- This part backs a hand notch in the base of a 20 kg tabletop vibration isolation platform. It stiffens the cut edge and keeps fingers off the hoses inside. One person carries the platform by two notches.
- The base is a folded tray of 2 mm DC01 steel, powder coated once this part is in. The notch is 100 mm long and cuts the floor back to a straight edge, the datum, 11 mm behind the wall's inner face. Fingers need those 11 mm.
- The tray's return flange hangs 21 mm above the floor and ends 2 mm inboard of the datum. The part is lowered inside the flange, then slid outward beneath it.
- Air springs with round ends of 45 mm radius are centred 56 mm inboard of the datum, 80 mm either side of the notch's middle.
- Worst load: one hand's share, 20 x 9.81 / 2 = 98 N, pushing inward at the top.
- Wiped with alcohol.
- 600 a year.

The notch removes the fold between wall and floor over 100 mm, so the floor's edge needs a new upright there. An angle of 2 mm DC01, laser cut and folded once, gives it. It is the tray's own steel and thickness, so it welds to the tray and is coated with it.

- **Length, 120 mm:** it laps 10 mm of uncut floor at each end of the notch.
- **Upright, 20.3 mm:** it closes the view into the tray but leaves 0.7 mm under the flange, so that it can slide into place. Its outer face stands on the datum, which keeps the full 11 mm for fingers.
- **Foot, 12 mm:** the bend's 3 mm outer radius takes part of it, and 9 mm lies flat for welding. Its corners stay 3.3 mm clear of the air springs.
- **Strength:** 98 N at the top edge gives 98 x 20.3 / (120 x 2² / 6) = 25 MPa in the bend, little for this steel.

The part in build123d (millimetres):

```python
"""Grip rail."""

from build123d import *

BASE_T = 2
BEND_R = 1
RAIL_L, RAIL_FOOT, RAIL_H = 120, 12, 20.3

with BuildPart() as p:
    with BuildSketch(Plane.XZ) as s:
        Polygon((0, 0), (RAIL_FOOT, 0), (RAIL_FOOT, BASE_T), (BASE_T, BASE_T), (BASE_T, RAIL_H), (0, RAIL_H), align=None)
        fillet(s.vertices().sort_by_distance((BASE_T, BASE_T))[0], BEND_R)
        fillet(s.vertices().sort_by_distance((0, 0))[0], BEND_R + BASE_T)
    extrude(amount=RAIL_L / 2, both=True)

result = p.part
```
